- Function: the fixed root of a rotor arm inside an octocopter's body. It carries the arm's bending into two frame plates.
- Datum: radius from the body's centre.
- Frame plates: 6 mm thick, centred at radii 226 and 280 mm, bored 55.2 mm. A 4 mm pin comes from above through each.
- Arm socket: bored 55.3 mm, laps the part from radius 358 mm to a stop at 378 mm. Two 3 mm blind rivets, opposite each other, pass the lap at 368 mm.
- The socket is fitted in one of two positions, 90° apart about the axis. The rivets turn with it; the pins always come from above. One part should serve both.
- Load: 85 N upward at radius 1,000 mm.
- Two 3.5 mm power leads and a signal pair run through it, with a connector body 24 x 12 mm at the outer end.
- Dry, vibrating. 240 a year.

The bending is greatest at the outer plate: 85 N x 720 mm = 61 N m. A drawn 6061-T6 tube of 55 mm outside diameter suits both bores and leaves the inside free for the leads. With a 0.8 mm wall it sees a nominal 36 MPa in the section through the pin hole, well below yield, and weighs about 58 g.

The tube is sawn to 157 mm. It runs from the socket's stop to 2 mm past the inner face of the inner plate, so both plates hold it over their full thickness.

At each plate there are two 4.1 mm holes, 90° apart. Whichever way the socket is turned, one of them faces up for the pin. Two 3.1 mm holes near the outer end take the rivets.

Adhesive carries the load in all three joints; pins and rivets set the angle and back it up. The tube is anodised so that the adhesive holds.

The part in CadQuery (millimetres):

```python
"""Spar. z runs outward along its axis from the inner end, which lies at radius 221 mm. Up is x or -y, depending on how the socket is turned."""

import cadquery as cq

TOP_AND_BOTTOM = (0, 180)
JOINT_R = 452
SOCKET_STOP = -74
SOCKET_LAP = 20
KEY_TURNS = {-1: 0, 1: 90}  # the socket's two positions about the axis, in degrees: for a clockwise rotor (-1) and an anticlockwise one (1)
INNER_D = 55
INNER_WALL = 0.8
SPAR_START = 221
RIVET_HOLE_D = 3.1
YOKE_RS = (226, 280)
SPAR_PIN_HOLE_D = 4.1

SPAR_L = JOINT_R + SOCKET_STOP - SPAR_START


def tube(d, wall, length):
    return cq.Workplane("XY").circle(d / 2).circle(d / 2 - wall).extrude(length)


SOCKET_RIVET_Z = SOCKET_STOP - SOCKET_LAP / 2
SPAR_HOLES = ([(r - SPAR_START, -turn, SPAR_PIN_HOLE_D) for r in YOKE_RS for turn in KEY_TURNS.values()]  # a pair for each position of the socket, one hole at each plate
              + [(JOINT_R + SOCKET_RIVET_Z - SPAR_START, a, RIVET_HOLE_D) for a in TOP_AND_BOTTOM])

result = tube(INNER_D, INNER_WALL, SPAR_L)
for z, angle, size in SPAR_HOLES:
    drill = (
        cq.Workplane("YZ", origin=(INNER_D / 2, 0, z))
        .circle(size / 2)
        .extrude(-3)
        .rotate((0, 0, 0), (0, 0, 1), angle)
    )
    result = result.cut(drill)
```
